This housing carries the upper arm of a surgical robot on its roll joint. Sizes run along the roll axis from the centre of the joint's ball-shaped cover, whose inside radius is 66 mm; its top wall leaves only 54.5 mm above the axis. Two matched angular contact bearings, 75 × 95 × 10 mm, lie between −14 and +6 mm. A 5 mm clamp ring closes on them at +6 mm, and four M5 × 40 screws at (±27.5, ±46.5) mm pass through both into the arm's frame, placed by two 3 mm dowels at (19.5, 48) and (−19.5, −48). The spindle's flange, 98 mm across, turns with its face at −26.5 mm, and its 81 mm shoulder runs from there through this housing to the bearings' inner rings at −14 mm. A 6 mm stop pin at 46 mm radius, at (46, 0), reaches into the flange's groove. Side covers screw on with M4 at ±56 mm, 17 mm below centre and at −12 mm. The joint tilts with up to 150 N·m; 50 a year.

The clamp ring carries the whole arm, so it must seat on this housing and still nip the bearings. The bore is therefore 19.97 mm deep for a 20 mm pair. It is 95.03 mm wide, so the outer rings slide in and are bonded, and they rest on a shoulder 3 mm wide. A matched pair may be up to 0.5 mm under size, and the ring would then stand up to 0.47 mm off it. So each pair is measured first, and its housing faced down until the pair stands 0.03 mm proud.

6061 milled from plate keeps the moving mass down. The eight-cornered outline puts metal only where screws need it: four corners for the M5 and two flat sides for the covers' M4. The outline stays at least 5 mm outside the bearings' bore, and its farthest corner lies about 63 mm from the ball's centre, inside the 66 mm. Its top, 52.5 mm above the axis, clears the cover's top wall by 2 mm.

Behind the screw heads' face at −18 mm the body shrinks to a 98 mm round with one lobe, which holds the stop pin 7.5 mm deep. It ends at −25.5 mm, 1 mm clear of the turning flange.

The part in CadQuery (millimetres):

```python
"""Arm housing."""

import math
import cadquery as cq

GAP = 1
COVER_SCREW = (-12, -17, 56)  # z, y and the lug's face
PITCH = {4: 0.7}
CLEAR = {5: 5.5}  # ISO 273
LEAD_IN = 0.5
SLIP = 0.05
BOND = 0.03  # on the diameter of a seat that takes retaining compound
SEATED_NIP = 0.03  # a matched pair's outer rings stand so far proud of their housing, on which the clamp ring seats; the housing is faced down to suit a pair that is under size

# angular contact ball bearing 71815, 75 x 95 x 10, matched back to back
BORE, OUTSIDE, WIDTH = 75, 95, 10
LAND = 6
BONDED = OUTSIDE + BOND
SHOULDER = (BORE + LAND) / 2
LIP = OUTSIDE - LAND

SMALL_PIN_D = 3
STOP_PIN = 6
STOP_SEAT = 7.5
STOP = (46, 0)
SEAT, BACK, EARS = -14, -25.5, -18
FLANGE_D = 98
POSTS = (27.5, 46.5)
DOWEL = (19.5, 48)


def polar(r, angle, about=(0, 0)):
    return about[0] + r * math.cos(math.radians(angle)), about[1] + r * math.sin(math.radians(angle))


def tangents(circles):
    """The straight runs of a string led anticlockwise round circles (x, y, r)."""
    runs = []
    for (x, y, r), (u, v, q) in zip(circles, [*circles[1:], circles[0]]):
        side = math.degrees(math.atan2(v - y, u - x) - math.acos((r - q) / math.hypot(u - x, v - y)))
        runs.append((polar(r, side, (x, y)), polar(q, side, (u, v)), side))
    return runs


def outline(circles, z):
    """A closed wire of lines and arcs round circles, at height z."""
    runs = tangents(circles)
    wire = cq.Workplane("XY", origin=(0, 0, z)).moveTo(*runs[-1][1])
    for (x, y, r), (_, _, before), (leave, end, after) in zip(circles, [runs[-1], *runs], runs):
        turn = (after - before) % 360
        wire = wire.threePointArc(polar(r, before + turn / 2, (x, y)), leave).lineTo(*end)
    return wire.close()


def arm_housing_outline(z):
    (x, y), lug = POSTS, COVER_SCREW[2] - 4
    return outline([(x, -y, 6), (lug, -21, 4), (lug, 21, 4), (x, y, 6), (-x, y, 6), (-lug, 21, 4), (-lug, -21, 4), (-x, -y, 6)], z)


face = SEAT + 2 * WIDTH - SEATED_NIP  # the front of the housing
z, y, lug = COVER_SCREW

body = arm_housing_outline(EARS).extrude(face - EARS)
flange = outline([(0, 0, FLANGE_D / 2), (*STOP, 8)], BACK).extrude(EARS - BACK)

# Bearing seat, its lip and the bore behind it
seat = (
    cq.Workplane("XZ")
    .polyline([
        (0, BACK),
        (SHOULDER + GAP / 2, BACK),
        (SHOULDER + GAP / 2, SEAT - GAP),
        (LIP / 2, SEAT - GAP),
        (LIP / 2, SEAT),
        (BONDED / 2, SEAT),
        (BONDED / 2, face - LEAD_IN),
        (BONDED / 2 + LEAD_IN, face),
        (0, face),
    ])
    .close()
    .revolve(360, (0, 0), (0, 1))
)
part = body.union(flange).cut(seat)

# Post screws, and two dowels that pass on through the clamp ring
front = cq.Workplane("XY", origin=(0, 0, face))
part = part.cut(front.rarray(2 * POSTS[0], 2 * POSTS[1], 2, 2).circle(CLEAR[5] / 2).extrude(EARS - face))
part = part.cut(front.pushPoints([(k * DOWEL[0], k * DOWEL[1]) for k in (1, -1)]).circle(SMALL_PIN_D / 2).extrude(-6.5))

# Stop pin
part = part.cut(cq.Workplane("XY", origin=(*STOP, BACK)).circle((STOP_PIN + SLIP) / 2).extrude(STOP_SEAT + 0.5))

# Tapped holes for the cover screws
for side in (1, -1):
    for d, depth in ((4, 6.5), (4 - PITCH[4], 6.5 + 2 * PITCH[4])):
        part = part.cut(cq.Workplane("YZ", origin=(side * lug, y, z)).circle(d / 2).extrude(-side * depth))

result = part
```
